A tool grinder stands on a welded cabinet of 1.5 mm steel. This part closes its rear and carries the mains inlet and the outgoing cords. Datum: middle of the lower edge, z up, y to the left seen from outside.

- Opening: y ±340, z 0 to 720. All four neighbouring edges are steel lying flush with the outer face.
- Mains inlet, M32 thread: y -30, z 648. M5 earth stud: y -80, z 648; it needs bare metal.
- Two press-in standoffs with 7.1 mm seats, for the inlet's inner cover: y 0 and -110, z 628.
- Two M16 cord glands: y 104 and 140, z 608.
- Five cord clips, each on a 3.5 mm tapping screw: y -190, -80 and 30 at z 415; y 89 and 125 at z 508.
- Two drawer runners end on the inner face, at y 28 to 48 and 312 to 332, z 558 to 692.
- Dry workshop with abrasive dust; 60 a year.

This is a closing panel with accurately placed holes, so I make it a flat laser-cut blank of DC01, 680 x 720. The neighbours' edges lie flush with it on all four sides and stiffen it once welded, so it needs no bends of its own.

The sheet is 1.5 mm, the same as the cabinet's walls, which suits butt welds and takes the runners' ends.

All holes come from the same laser cut: 32.4 for the inlet, 16.3 for the M16 glands, 5.5 for the earth stud and 7.1 for the standoffs. The clip holes are 2.7, so that the 3.5 tapping screws cut their own thread and no nuts have to be reached from inside.

It is painted after welding, together with the cabinet. The earth stud's seat is masked, because paint under the stud would break the protective circuit.

The model, in build123d:

```python
"""Cabinet back."""

import math
from dataclasses import dataclass
from functools import cache
from build123d import *

X, Y, Z, ORIGIN = Vector(1, 0, 0), Vector(0, 1, 0), Vector(0, 0, 1), (0, 0, 0)
CUT = Mode.SUBTRACT
CAB_W, CAB_L, CAB_H = 660, 740, 840
WALL_T = 1.5
LIP = 28
PLINTH_H = 64
RETURN = 30
WALL_Z = PLINTH_H + LIP
WALL_H = CAB_H - LIP - WALL_Z
FRONT_X, END_Y = CAB_W / 2, CAB_L / 2
CLIP_SCREW_UP = 15
OUTLET_YS = (104, 140)
OUTLET_Z = 700
INLET_Y = -30
INLET_Z = 740
CLIP_YS = (-190, -80, 30)
CLIP_Z = 492
DRIP_CLIP_Z = 600
EARTH_STUD_Y = -80
INLET_COVER_SIZE = (130, 110)
INLET_COVER_DROP = 20
BOX_D = 47


def facing(place, way):
    """A frame at place whose z points along way."""
    way = Vector(way)
    return Plane(origin=place, x_dir=Y if abs(way.X) > 0.5 else X, z_dir=way).location


INLET_COVER = facing((WALL_T + BOX_D - FRONT_X, (INLET_Y + EARTH_STUD_Y) / 2, INLET_Z - INLET_COVER_DROP), -X)
BACK_CLIPS = [*[Pos(-FRONT_X, y, CLIP_Z) for y in CLIP_YS], *[Pos(-FRONT_X, y, DRIP_CLIP_Z) * Rot(90, 0, 0) for y in OUTLET_YS]]


def block(xs, ys, zs, mode=Mode.ADD, r=0):
    """A box between the given limits; r rounds its upright edges."""
    with BuildSketch(Plane.XY.offset(min(zs))) as plan:
        with Locations((sum(xs) / 2, sum(ys) / 2)):
            Rectangle(abs(xs[1] - xs[0]), abs(ys[1] - ys[0]))
        if r:
            fillet(plan.vertices(), r)
    extrude(plan.sketch, abs(zs[1] - zs[0]), dir=Z, mode=mode)


def figure(plane, outline):
    """A sketch through corners of (u, v), or (u, v, size): a positive size rounds the corner, a negative one chamfers it."""
    with BuildSketch(plane) as section:
        with BuildLine():
            Polyline([p[:2] for p in outline], close=True)
        make_face()
        for u, v, size in (p for p in outline if len(p) == 3 and p[2]):
            corner = section.vertices().sort_by_distance((u, v, 0))[0]
            if size > 0:
                fillet(corner, size)
            else:
                chamfer(corner, -size)
    return section.sketch


def turned(profile, at=ORIGIN, way=Z, mode=Mode.ADD, arc=(0, 360)):
    """A closed outline of (r, z) revolved about way."""
    frame = Plane(facing(at, way) * Rot(0, 0, arc[0]))
    revolve(figure(Plane(frame.origin, frame.x_dir, -frame.y_dir), profile), Axis(frame.origin, frame.z_dir), arc[1] - arc[0], mode=mode)


def boss(d, places, way, length, mode=Mode.ADD):
    with Locations(*[facing(p, way) for p in places]):
        Cylinder(d / 2, length, align=(Align.CENTER, Align.CENTER, Align.MIN), mode=mode)


def drill(d, places, way, depth):
    boss(d, places, way, depth, CUT)


def hexagon(flats, place, way, length, mode=Mode.ADD):
    with BuildSketch(Plane(facing(place, way))) as section:
        RegularPolygon(flats / 2, 6, major_radius=False)
    extrude(section.sketch, length, dir=way, mode=mode)


def both(half, middle=0):
    return middle - half, middle + half


CAP_HEAD = {3: (5.5, 2.5), 4: (7, 3), 5: (8.5, 4), 6: (10, 5), 8: (13, 6), 10: (16, 8)}  # head, key
CLEARANCE = {3: 3.4, 3.5: 4, 4: 4.5, 5: 5.5, 6: 6.6, 8: 9, 10: 11, 12: 13.5}
HEXAGON = {4: (7, 3.2, 2.8), 5: (8, 4.7, 3.5), 6: (10, 5.2, 4), 8: (13, 6.8, 5.3), 10: (16, 8.4, 6.4), 12: (18, 10.8, 7.5), 16: (24, 14.8, 10)}  # flats, nut, head
ROUND_HEAD = {3: (5.6, 2.4), 3.5: (6.6, 2.9), 4: (8, 3.1), 5: (9.5, 2.75), 6: (10.5, 3.3), 8: (14, 4.4)}


@cache
def make_screw(kind, d, length):
    with BuildPart() as screw:
        if kind == "TAPPING":
            turned([(0, 0), (d / 2, 0), (d / 2, 0.8 * d - length), (0.35, -length), (0, -length)])
        else:
            turned([(0, 0), (d / 2, 0), (d / 2, 0.5 - length), (d / 2 - 0.5, -length), (0, -length)])
        if kind == "ISO4762":
            head, key = CAP_HEAD[d]
            turned([(0, 0), (head / 2, 0), (head / 2, 0.9 * d), (0.45 * head, d), (0, d)])
            hexagon(key, (0, 0, d), -Z, 0.55 * d, CUT)
        elif kind == "ISO4017":
            hexagon(HEXAGON[d][0], ORIGIN, Z, HEXAGON[d][2])
        elif kind == "ISO4026":
            hexagon(d / 2, ORIGIN, -Z, 0.5 * d, CUT)
        else:
            head, high = ROUND_HEAD[d]
            rim = (0.15 if kind == "ISO7380" else 0.45) * high
            turned([(0, 0), (head / 2, 0), (head / 2, rim), (0.38 * head, (rim + 2 * high) / 3), (0.22 * head, high), (0, high)])
            hexagon(0.6 * d, (0, 0, high), -Z, 0.6 * high, CUT)
    return screw.part


@dataclass
class Screws:
    """A pattern of like screws: places are under the heads, way is where the shanks point."""
    kind: str
    d: float
    length: float
    places: list
    way: Vector

    def moved(self, frame):
        """The same screws as seen from another frame."""
        return Screws(self.kind, self.d, self.length, [(frame * Pos(p)).position for p in self.places], (frame * Pos(self.way)).position - frame.position)

    @property
    def hole(self):
        return CLEARANCE[self.d]

    @property
    def counterbore(self):
        return math.ceil(CAP_HEAD[self.d][0] + 1)

    @property
    def tips(self):
        return [Vector(p) + self.way * self.length for p in self.places]

    def clear(self, sink=0, depth=None, corner=0):
        drill(self.hole, self.places, self.way, depth or self.length)
        for place in self.places if sink else ():
            turned([(0, 0), (self.counterbore / 2, 0, corner), (self.counterbore / 2, sink), (0, sink)], place, -self.way, CUT)

    def tap(self, beyond=3):
        drill(round(0.77 * self.d, 1) if self.kind == "TAPPING" else self.d, self.places, self.way, self.length + beyond)

    def at(self, frame=Location()):
        return [frame * facing(p, -self.way) * make_screw(self.kind, self.d, self.length) for p in self.places]

    def under(self, frame, grip, piece):
        """A nut or washer on each shank, grip from the head."""
        return [frame * facing(Vector(p) + self.way * grip, self.way) * piece for p in self.places]

    @property
    def name(self):
        return f"{self.kind} {'' if self.kind == 'TAPPING' else 'M'}{self.d:g}x{self.length:g}"


HEX = "ISO4017"
PAN = "ISO7045"
TAPPING = "TAPPING"
CLIP_SCREW = Screws(TAPPING, 3.5, 9.5, [(-2, 0, CLIP_SCREW_UP)], X)
EARTH_STUD = Screws(HEX, 5, 16, [(-FRONT_X, EARTH_STUD_Y, INLET_Z)], X)
INLET_COVER_SCREWS = Screws(PAN, 4, 8, [(x, 0, 0) for x in both(INLET_COVER_SIZE[0] / 2 - 10)], Z)

with BuildPart() as back:
    block((0, WALL_T), both(END_Y - RETURN), (0, WALL_H))
    drill(16.3, [(0, y, OUTLET_Z - WALL_Z) for y in OUTLET_YS], X, WALL_T)
    drill(32.4, [(0, INLET_Y, INLET_Z - WALL_Z)], X, WALL_T)
    EARTH_STUD.moved(Pos(FRONT_X, 0, -WALL_Z)).clear()
    drill(7.1, [(0, y, z - WALL_Z) for _, y, z in INLET_COVER_SCREWS.moved(INLET_COVER).places], X, WALL_T)
    for clip in BACK_CLIPS:
        CLIP_SCREW.moved(Pos(FRONT_X, 0, -WALL_Z) * clip).tap()

result = back.part
```
